Once a contact's depth has been set on a crimping tool, this nut keeps the adjusting screw from turning. It runs on the screw's M8 x 1.25 thread and jams against the flat end of an aluminium tube, 16 mm in outer diameter. The screw's own knob, 9.8 mm across, is above it, and the space between knob and tube is 6 mm at the lowest setting. For the last 2 mm under the knob the screw has no thread, but a neck 6.2 mm across. It is tightened and freed with oily fingers, without a tool, many times a day. The tools are used indoors, and 4,000 nuts are needed a year.

Fingers must reach the nut past the tube, so it is 19.4 mm across and stands 1.7 mm proud all round. A straight knurl of about 1 mm pitch gives oily fingers a hold.

At 6 mm it uses all the room under the knob. It holds 4.8 turns of thread, or 3.2 at the lowest setting, where its top 2 mm lies round the screw's neck; even that is ample for a hand-tightened jam. Chamfers of 0.7 mm on both rims take off the sharp ends of the knurl, and both faces are the same, so it goes on either way round.

It is turned, threaded and knurled from 6061-T6 bar in one run. Aluminium suits the light load and does not rust from sweat.

CAD program (FreeCAD, mm):

```python
"""Lock nut."""

from math import pi

import FreeCAD as App
import Part
from FreeCAD import Vector

M8 = 8
NUT_D, NUT_T, NUT_EDGE = 19.4, 6, 0.7
KNURL_PITCH, KNURL_DEEP = 1, 0.25  # on the lock nut and the knob, DIN 82


def knurl(d, length):
    """The grooves of a straight knurl round a diameter."""
    r = d / 2
    outline = Part.makePolygon([
        Vector(r + KNURL_DEEP, 0, 0),
        Vector(r, KNURL_DEEP, 0),
        Vector(r - KNURL_DEEP, 0, 0),
        Vector(r, -KNURL_DEEP, 0),
        Vector(r + KNURL_DEEP, 0, 0),
    ])
    groove = Part.Face(outline).extrude(Vector(0, 0, length))
    count = round(pi * d / KNURL_PITCH)
    return [
        groove.rotated(Vector(0, 0, 0), Vector(0, 0, 1), i * 360 / count)
        for i in range(count)
    ]


nut = Part.makeCylinder(NUT_D / 2, NUT_T)
rims = [e for e in nut.Edges if isinstance(e.Curve, Part.Circle)]
nut = nut.makeChamfer(NUT_EDGE, rims)
nut = nut.cut(knurl(NUT_D, NUT_T))
nut = nut.cut(Part.makeCylinder(M8 / 2, NUT_T))

result = nut
Part.show(result)
```
